This part carries an upright slide on a moving carriage, 600 a year, and rests on a flat plate of 168 x 140 mm, through which M6 screws go down at x ±62.5, y 0 and ±55 from its middle and 6 mm dowels stand 7 mm up at x ±62.5, y 27.5. On top stands a plate 125 wide, from y -40 to -27, with M6 threads 12 deep in its lower edge at x ±16 and ±50 and dowels at x ±33 standing 8 mm out; behind it a gusset is screwed down with M6 at x ±22, y 43, and ahead of it the slide hangs 1 mm above this part. Tool forces tip the upright plate with 136 N m along y, and a customer's cable chain bracket needs M4 at x ±75.5, y ±38, ±49.5 and ±61.

Everything here is a flat joint, so the piece is a 13 mm plate of 6061, faced and drilled from both sides and anodised.

The upright's screws come from below and the carriage's from above. Both sets sit in 6.5 mm counterbores, because a flat plate lies below and the slide hangs 1 mm above. That leaves 6.5 mm under each head.

The gusset takes most of the tipping. Its screws are 76.5 mm behind those of the upright, so they pull with 136 / 0.0765 = 1.8 kN, or 0.9 kN each. Their M6 threads run through the full 13 mm.

The lower dowel seats are 8 deep for pins that stand 7 out, and the upper ones go right through. In each pair one seat is round and the other a slot pointing at it, so the round one locates and the slot only stops rotation. Twelve M4 threads along the sides take the chain bracket.

CAD program (build123d, mm):

```python
"""Bracket foot."""

import math
from build123d import *

CLEAR = {3: 3.4, 4: 4.5, 5: 5.5, 6: 6.6}
CBORE = {3: 6, 4: 7.5, 6: 11}
M6_SINK = 6.5  # depth of an M6 counterbore
BREAK = 0.5  # chamfer on the plate's edges
MOUTH = 0.3  # chamfer on tapped and reamed holes
PLAY = 0.04  # the dowel slots are this much wider than their pins
DOWEL = 6
DOWEL_FREE = 6.02
DOWEL_DRILL = 5.8  # ahead of the reamer
DOWEL_SLOT = (8, DOWEL + PLAY)  # length and width of the seat of each second dowel
GAP = 1  # the drill runs this much deeper than the reamed lower dowel seat
CARRIAGE = 140
EAR_X, EAR_PITCH = 62.5, 55  # six M6 screws down into the carriage
TABLE_W, SLAB, TABLE_CORNER = 168, 13, 1.5  # both plates are as long as the carriage
CHAIN_X, CHAIN_AT = 75.5, (38, 49.5, 61)  # M4 for a drag chain's bracket
FOOT_DOWEL = 8
UPRIGHT_AT = -40
UPRIGHT_SCREWS = (-50, -16, 16, 50)
UPRIGHT_DOWEL_X = 33
GUSSET_X = 22
GUSSET_AT = 70
UP = (0, 0, 1)
DOWN = (0, 0, -1)
SIDES = (-1, 1)


def mirrored(half):
    return half + [(-x, z, r) for x, z, r in reversed(half)]


def table_outline():
    x, y, c = TABLE_W / 2, CARRIAGE / 2, TABLE_CORNER
    return mirrored([(x - c, -y, 0), (x, c - y, 0), (x, y - c, 0), (x - c, y, 0)])


def outline(corners):
    """A sketch through the corners, each rounded to its radius."""
    with BuildSketch(mode=Mode.PRIVATE) as sketch:
        Polygon(*[corner[:2] for corner in corners], align=None)
        for radius in sorted({r for _, _, r in corners if r}):
            spots = [corner[:2] for corner in corners if corner[2] == radius]
            fillet([v for v in sketch.vertices() if any(math.dist((v.X, v.Y), spot) < 1e-6 for spot in spots)], radius)
    return sketch.sketch


def pair(x, y, z):
    return [(s * x, y, z) for s in SIDES]


def ear_holes(z):
    return [(s * EAR_X, k * EAR_PITCH, z) for s in SIDES for k in (-1, 0, 1)]


def chain_holes():
    return [(s * CHAIN_X, t * y, SLAB) for s in SIDES for t in SIDES for y in CHAIN_AT]


def table_dowels(z):
    return pair(EAR_X, EAR_PITCH / 2, z)


def upright_screws(front=0):
    return [(x, front + SLAB / 2, 0) for x in UPRIGHT_SCREWS]


def upright_dowels(front=0, z=0):
    return pair(UPRIGHT_DOWEL_X, front + SLAB / 2, z)


def facing(places, out):
    return Locations(*[Plane(place, z_dir=out).location for place in places])


def chamfered(places, out, d, depth, mouth=MOUTH):
    """A reamed or bored seat, or a thread that runs through, with its lead-in."""
    with facing(places, out):
        CounterSinkHole(d / 2, d / 2 + mouth, depth, 90)


def dowel_seats(places, out, depth):
    """A reamed hole for the first dowel, and for the second a slot that points at it."""
    first, second = places
    chamfered([first], out, DOWEL_FREE, depth)
    for grown, deep, taper in ((0, depth, 0), (2 * MOUTH, MOUTH, 45)):
        with BuildSketch(mode=Mode.PRIVATE) as slot:
            SlotOverall(DOWEL_SLOT[0] + grown, DOWEL_SLOT[1] + grown)
        extrude(Plane(second, x_dir=Vector(second) - first, z_dir=-Vector(out)) * slot.sketch, amount=deep, taper=taper, mode=Mode.SUBTRACT)


def counterbored(places, out, m, sink, depth):
    with facing(places, out):
        CounterBoreHole(CLEAR[m] / 2, CBORE[m] / 2, sink, depth)


def plain(places, out, d, depth):
    with facing(places, out):
        Hole(d / 2, depth)


with BuildPart() as part:
    extrude(outline(table_outline()), amount=SLAB, dir=UP)
    chamfer(part.edges().group_by(Axis.Z)[0] + part.edges().group_by(Axis.Z)[-1], BREAK)
    counterbored(ear_holes(SLAB), UP, 6, M6_SINK, SLAB)
    chamfered(chain_holes(), UP, 4, SLAB)
    chamfered(pair(GUSSET_X, UPRIGHT_AT + SLAB + GUSSET_AT, SLAB), UP, 6, SLAB)
    counterbored(upright_screws(UPRIGHT_AT), DOWN, 6, M6_SINK, SLAB)
    dowel_seats(table_dowels(0), DOWN, FOOT_DOWEL)
    plain(table_dowels(0)[:1], DOWN, DOWEL_DRILL, FOOT_DOWEL + GAP)
    dowel_seats(upright_dowels(UPRIGHT_AT, SLAB), UP, SLAB)

result = part.part
```
